Under the sensor head of a driverless truck hangs a depth camera that watches the floor ahead. It needs a bracket, 300 a year, for dry indoor use with some vibration.

Measure forward from the pole's axis and down from the underside of the steel tray above.

- The tray is 3 mm sheet, flat and free from 60 to 94 forward. A cable grommet sits just behind that.
- The camera weighs 0.3 kg, and is 96 wide, 58 high and 42 deep. It has an M6 thread in the middle of each side. That cross axis must lie 122 forward and 63 down, on the centre line.
- The head's side plates leave 81 mm each side of the centre line.

The camera looks about 20° downward. The installer sets the angle on site, and it must then stay put.

The camera has threads on both sides, so a fork that holds it between two legs gives it a clamped pivot at each end. It can be tilted with the two M6 screws slack, and friction holds it once they are tight.

One strip of 3 mm S235 makes the fork: laser-cut, with two bends. The legs stand 96 apart inside, to the camera's width, and 102 outside, well within the head's side plates.

The top is 28 wide, from 64 to 92 forward, so it stays on the flat part of the tray and clear of the grommet. Two M5 screws, 48 apart across the truck, hold it up into the tray. The pivot lies 44 mm further forward than these screws, so each leg slants forward as it goes down and ends in a 12 mm radius round its 6.6 hole. The camera's own half-diagonal is 36, so it turns freely under the tray.

The part in CadQuery (millimetres):

```python
"""Camera bracket, in the truck's coordinates: x points forward, y to the left and z up from the floor. The pole's axis is at x = 75, y = 0, and the tray's underside at z = 1712."""

import math
import cadquery as cq


def sin(angle):
    return math.sin(math.radians(angle))


def cos(angle):
    return math.cos(math.radians(angle))


def polar(radius, angle, centre=(0, 0)):
    return centre[0] + radius * cos(angle), centre[1] + radius * sin(angle)


T3 = 3.04
CLEAR = {3: 3.4, 4: 4.5, 5: 5.5, 6: 6.6, 8: 9, 10: 11}  # clearance holes, ISO 273 medium
SIDES = (-1, 1)  # right, left
POLE_TOP = 1712
CAMERA_AT = (197, 1649)
CAMERA = (96, 58, 42)
CAMERA_SCREWS = [(153, y) for y in (-24, 24)]


def tangent(point, centre, radius, side):
    """The angle at which a line from point touches a circle, on the given side of it."""
    u, v = point[0] - centre[0], point[1] - centre[1]
    return math.degrees(math.atan2(v, u) + side * math.acos(radius / math.hypot(u, v)))


bend, x = 2 * T3, CAMERA_SCREWS[0][0]
half, width = CAMERA[0] / 2 + T3, 28
tip = 12
back, front = [(x + s * width / 2, POLE_TOP - bend - 10) for s in SIDES]
start = tangent(front, CAMERA_AT, tip, -1)
end = tangent(back, CAMERA_AT, tip, 1) - 360

# the side view, as a solid block with the outside of the bends
bracket = (
    cq.Workplane("XZ")
    .moveTo(back[0], POLE_TOP)
    .lineTo(front[0], POLE_TOP)
    .lineTo(*front)
    .lineTo(*polar(tip, start, CAMERA_AT))
    .threePointArc(polar(tip, (start + end) / 2, CAMERA_AT), polar(tip, end, CAMERA_AT))
    .lineTo(*back)
    .close()
    .moveTo(*CAMERA_AT)
    .circle(CLEAR[6] / 2)
    .extrude(half, both=True)
    .edges("|X and >Z")
    .fillet(bend)
)

# the space between the legs
inside = (
    cq.Workplane("XY", origin=(x, 0, POLE_TOP - T3))
    .box(200, 2 * (half - T3), 100, centered=(True, True, False))
    .translate((0, 0, -100))
    .edges("|X and >Z")
    .fillet(T3)
)

screws = (
    cq.Workplane("XY", origin=(0, 0, POLE_TOP - 2 * T3))
    .pushPoints(CAMERA_SCREWS)
    .circle(CLEAR[5] / 2)
    .extrude(3 * T3)
)

result = bracket.cut(inside).cut(screws)
```
